Six pivots join the lifting frame of a pallet truck to its drive carrier, and I want one pin for all of them. Each pin stands out from one side of a single plate, 9.5 or 6.35 mm thick, with a reamed 16.03 mm hole.

A link turns on it in a plain bush of 20 mm bore, 11.5 mm long. Measured from the plate's face, the parts on the pin take up 11.5 or 18.0 mm at the upper pivots, and 14.2 to 18.2 mm at the lower ones, where up to 4 mm of shims make up for the weldments' widths. They must stay free to turn, and must not come off. The worst pivot, a lower one, carries 7 kN across the pin, up to 10 mm from the plate, and rocks through 40° at each lift.

The far side of the plate is open for at least 35 mm while the forks are raised; with them down, the pump's tank stands 22 mm from the plate at one lower pivot, and the electronics tray 31 mm from it at the other. Mechanics must be able to remove a pin without a press. Dusty indoor floor, 2400 a year.

With only one plate to hold it, the pin has to be clamped like a stud. It is turned from C45, with a shoulder that a nut draws against the plate's face.

The journal is 19.96 mm in diameter, a running fit in the bush, and 18.5 mm long, so the widest stack still has 0.3 mm of play. It is induction hardened and ground, because the bush presses on it with 7000 / (20 × 11.5) = 30 MPa in dust. A 30 mm head, 5 mm thick, keeps the link on. Two flats on the head, 24 mm apart, take a spanner.

The shank is M16 and 28 mm long, which leaves 18.5 mm behind the thicker plate for a 16 mm lock nut. Its end passes the pump's tank with 3.5 mm to spare; to take either lower nut off, which needs 18.5 + 16 = 34.5 mm, the forks must be raised and propped. The load bends the pin with up to 7 × 10 = 70 N m. A tight nut passes that into the plate through the shoulder. Even without clamping, the thread's 13.5 mm core would see about 290 MPa, just under the 305 MPa at which normalised C45 yields.

The part in CadQuery (millimetres):

```python
"""Link pin. A shoulder stud, M16: the link turns on its journal, and a nut draws its shoulder, at z = 0, against the plate."""

import cadquery as cq

SIDES = (-1, 1)
RUN = 0.04
LINK_PIN_HEAD = 5
LINK_PIN_JOURNAL = 18.5
LINK_PIN_SHANK = 28

LINK_PIN_FLATS = 24

r, top = 10 - RUN / 2, LINK_PIN_JOURNAL + LINK_PIN_HEAD
link_pin_section = [
    (0, -LINK_PIN_SHANK),
    (6.5, -LINK_PIN_SHANK),
    (8, 1.5 - LINK_PIN_SHANK),
    (8, 0),
    (r - 0.3, 0),
    (r, 0.3),
    (r, LINK_PIN_JOURNAL),
    (15, LINK_PIN_JOURNAL),
    (15, top - 0.8),
    (14.2, top),
    (0, top),
]

pin = cq.Workplane("XZ").polyline(link_pin_section).close().revolve(360, (0, 0), (0, 1))

flats = (
    cq.Workplane("XY", origin=(0, 0, LINK_PIN_JOURNAL + 1.5))
    .pushPoints([(s * (LINK_PIN_FLATS / 2 + 20) / 2, 0) for s in SIDES])
    .rect(20 - LINK_PIN_FLATS / 2, 40)
    .extrude(LINK_PIN_HEAD - 1.5)
)

result = pin.cut(flats)
```
